This upright wall carries one wheel drive of a powered walker and joins the base's beams; we need 4 a year. Measure from the axle, 75 mm above the floor, looking from the wheel. The drive has a 56 mm round shield, 5 mm deep, that must sit inside the wall, a 77 mm flange against the wheel side, four M5 threads on a 34 mm radius at 45°, and a 4 mm dowel 34 mm straight up.

The wall joins a cover plate 82 mm above the axle, and the ends of two beams that start 27 mm below it; at the walker's rear the right-hand beam is absent. The beam end faces stand at 45° to the wall, turned toward the wheel, and meet its far face 85 mm to the left and 100 mm to the right; they reach 41 and 47 mm out from there. M4 screws for cable clips go 58 mm either side at 19.5 up, and 48 mm either side at 21.5 down. The wheel carries 700 N, up to 57 mm out, and brakes with 25 N m. Stay 25 mm off the floor.

The drive needs a flat face and the beams need weld faces at 45°, so one 5 mm S235 sheet with two 45° bends does both. Laser and press brake need no tooling for four a year. The thickness equals the shield's depth, so the shield ends flush with the inner face, and it gives the M4 clip screws seven turns of thread.

A straight lower edge level with the beams, 27 mm below the axle, would cut into the 56.3 mm pilot hole, whose radius is 28 mm. The edge therefore dips to 45 mm below the axle. That backs the whole 77 mm flange, leaves 17 mm of metal under the pilot, and keeps 30 mm off the floor.

With 700 N at 57 mm, the lower two screws resist 40 N m about the flange's upper rim, 62 mm away: some 320 N each, light for M5. Screw holes, dowel hole and threads are made in a jig, so they stay true to each other. The inside bend radius is 6 mm.

CAD program (CadQuery, mm):

```python
"""Corner wall A."""

import math
import cadquery as cq

BASE_X, BASE_Y = 400, 335  # half length, half width
BASE_LOW, BASE_TOP = 48, 162
BEAM_X = 222
PORT_Z = 83
PLATE_T = 5
WALL_T, WALL_R = 5, 6  # corner walls
WALL_AT, WALL_Y = 364, 162  # a wall's inner face from the centre, along the diagonal and across the frame
WALL_SUM = WALL_AT * math.sqrt(2)
WALL_DIP, WALL_DIP_FLAT, WALL_DIP_SLOPE = 30, 56, 76  # the wall reaches lower round the axle
AXLE_OFF = 35  # each axle lies this far from the diagonal, toward its end of the frame
WALL_PILOT, WALL_BOLT_R, WALL_DOWEL_D = 56.3, 34, 4.1
CLIP_REACH = 8
BUNDLE_D = 7  # a clip of this bore is 2% shorter than the way round a drive's three cables
DRIVE_CLIP, LOW_CLIP = (58, PORT_Z), (48, 42)  # along the wall from the axle, and height: beside each drive, and under the front ones
WHEEL_R = 75
CLEAR = {3: 3.4, 4: 4.5, 5: 5.5, 6: 6.6, 8: 9, 10: 11, 12: 13}  # clearance holes

WALL_CLIP_SCREWS = [(s * along, z + BUNDLE_D / 2 + CLIP_REACH - WHEEL_R) for along, z in (DRIVE_CLIP, LOW_CLIP) for s in (-1, 1)]


def wall_corners(hand):
    """The wall's inner face from above, as (along the wall, out along the axle), from -x to +x."""
    plan = [(BEAM_X, BASE_Y), (BEAM_X, WALL_SUM - BEAM_X), (WALL_SUM - WALL_Y, WALL_Y), (BASE_X, WALL_Y)]
    return [(hand * ((x - y) / math.sqrt(2) - AXLE_OFF), (x + y) / math.sqrt(2) - WALL_AT - WALL_T) for x, y in plan][::hand]


hand = 1

low, dip, top = BASE_LOW - WHEEL_R, WALL_DIP - WHEEL_R, BASE_TOP - PLATE_T - WHEEL_R

# both ends of the wall are folded outward by 45 degrees
lean = math.sqrt(0.5)
bend = math.tan(math.radians(22.5))
a, b, c, d = wall_corners(hand)
e = (a[0] + WALL_T * lean, a[1] + WALL_T * lean)
f = (b[0] + WALL_T * bend, b[1] + WALL_T)
g = (c[0] - WALL_T * bend, c[1] + WALL_T)
h = (d[0] - WALL_T * lean, d[1] + WALL_T * lean)

# from a sharp corner to the ends of its arc
inside, outside = WALL_R * bend, (WALL_R + WALL_T) * bend

wall = (
    cq.Workplane("XZ", origin=(0, top, 0))
    .moveTo(*a)
    .lineTo(b[0] - outside * lean, b[1] + outside * lean)
    .tangentArcPoint((b[0] + outside, b[1]), relative=False)
    .lineTo(c[0] - outside, c[1])
    .tangentArcPoint((c[0] + outside * lean, c[1] + outside * lean), relative=False)
    .lineTo(*d)
    .lineTo(*h)
    .lineTo(g[0] + inside * lean, g[1] + inside * lean)
    .tangentArcPoint((g[0] - inside, g[1]), relative=False)
    .lineTo(f[0] + inside, f[1])
    .tangentArcPoint((f[0] - inside * lean, f[1] + inside * lean), relative=False)
    .lineTo(*e)
    .close()
    .extrude(top - low)
)

skirt = (
    cq.Workplane("XY")
    .polyline([(-WALL_DIP_SLOPE, low), (-WALL_DIP_FLAT, dip), (WALL_DIP_FLAT, dip), (WALL_DIP_SLOPE, low)])
    .close()
    .extrude(-WALL_T)
)

holes = (
    cq.Workplane("XY")
    .circle(WALL_PILOT / 2)
    .polarArray(WALL_BOLT_R, 45, 360, 4)
    .circle(CLEAR[5] / 2)
    .pushPoints([(0, WALL_BOLT_R)])
    .circle(WALL_DOWEL_D / 2)
    .pushPoints(WALL_CLIP_SCREWS)
    .circle(4 / 2)
    .extrude(-WALL_T)
)

result = wall.union(skirt).cut(holes)
```
